Please design the cross member that ties the two side rails of our digging rover together, one at each end. Take the beam's middle as datum. The rails are 25 mm square, run square to the beam below it and have their centres at ±160 mm; an M6 bolt goes down through each crossing. A flat corner gusset under the beam has 4 mm rivets at ±85 and ±110. Upright plates on the outward face have 4 mm rivets at 0, ±50, ±149.5 and ±165.5. At the front, a range sensor stands on top at ±128, held by an M4 screw from below. Cables cross beneath and need a clip at ±62.

When the rover turns on the spot, each end sees up to 26 N m in the horizontal plane, from 160 N of shear. The rover may be 600 mm wide. It works in abrasive dust. We need two a year, and I'd like them identical.

The load is bending in the horizontal plane, reversed from end to end, and almost everything fastens to a flat face. Square tube suits both: 25 x 25 x 1.5 mm in 6061-T6, sawn to 345 mm so that it ends flush with the rails' outer faces, and drilled in a jig.

A 30 x 13 mm slot passes both upright walls near each end. That is the weakest section: about 20 N m there on 610 mm³ gives 33 MPa, far below yield.

A bolt drawn tight across a 1.5 mm wall would dent it. So the bolt holes at ±160 and the sensor holes at ±128 are opened in the lower wall for glued crush sleeves, 10 and 8 mm across. Rivet holes are 4.1 mm, and the clip holes are 2.8 mm pilots, 7 mm off the middle. Both beams carry every hole, including the sensor's, so one jig makes either end.

The model, in build123d:

```python
"""Chassis beam, along x with z up. The origin is at one end; the middle, from which the stations count, lies at x = 172.5."""

from build123d import *

X, Y, Z = Vector(1, 0, 0), Vector(0, 1, 0), Vector(0, 0, 1)
SIDES = (-1, 1)
DOWN = (Align.CENTER, Align.CENTER, Align.MAX)
TUBE, WALL = 25, 1.5
HALF = TUBE / 2
RIVET = 4.1
CLEAR = {3: 3.4, 4: 4.5, 5: 5.5, 6: 6.6, 8: 9}
PILOT = 2.8  # for a 3.5 tapping screw
SLEEVES, GLUE = {5: (CLEAR[5], 8), 6: (CLEAR[6], 10)}, 0.1  # bore and outside of a tube's crush sleeves, and their seat's play
RAIL_Y = 160
RAIL_OUT = RAIL_Y + HALF
PLAN_BEAM_RIVETS = (50, 75)
CORNER_PLATE_RIVETS = (7, 23)
BIB_RIVETS = (-50, 0, 50)
RANGER_Y = 128
BEAM_CLIP_Y = 62
CLIP_OFFSET = 7


def holes(d, spots, way=Z, depth=None):
    """Drills at each spot: right through along way, or depth deep behind the spot."""
    if spots := [Plane(Vector(s), z_dir=way) for s in spots]:
        with Locations(*spots):
            Cylinder(d / 2, depth or 400, align=DOWN if depth else Align.CENTER, mode=Mode.SUBTRACT)


length = 2 * RAIL_OUT
start = -RAIL_OUT
side = [(RIVET, [*BIB_RIVETS, *(s * (RAIL_OUT - a) for a in CORNER_PLATE_RIVETS for s in SIDES)])]
top = [(RIVET, [s * (RAIL_Y - a) for a in PLAN_BEAM_RIVETS for s in SIDES]), (SLEEVES[6], (-RAIL_Y, RAIL_Y)), (SLEEVES[5], (-RANGER_Y, RANGER_Y))]
side_slots = [(-132, -102, 13), (102, 132, 13)]
top_slots = ()
clips = (-BEAM_CLIP_Y, BEAM_CLIP_Y)
height = TUBE
wall = WALL

with BuildPart() as piece:
    with BuildSketch(Plane.YZ):
        Rectangle(TUBE, height)
        Rectangle(TUBE - 2 * wall, height - 2 * wall, mode=Mode.SUBTRACT)
    extrude(amount=length)
    for way, rows, slots, plane in ((Y, side, side_slots, Plane.XZ), (Z, top, top_slots, Plane.XY)):
        for d, stations in rows:
            spots = [X * (s - start) for s in stations]
            if d in SLEEVES.values():
                d, outside = d
                holes(outside + GLUE, [s - way * HALF for s in spots], -way, wall)
            holes(d, spots, way)
        if slots:
            with BuildSketch(plane):
                for a, b, width in slots:
                    with Locations(((a + b) / 2 - start, 0)):
                        SlotOverall(b - a, width)
            extrude(amount=height, both=True, mode=Mode.SUBTRACT)
    holes(PILOT, [(s - start, -CLIP_OFFSET, -height / 2) for s in clips], -Z, wall)

result = piece.part
```
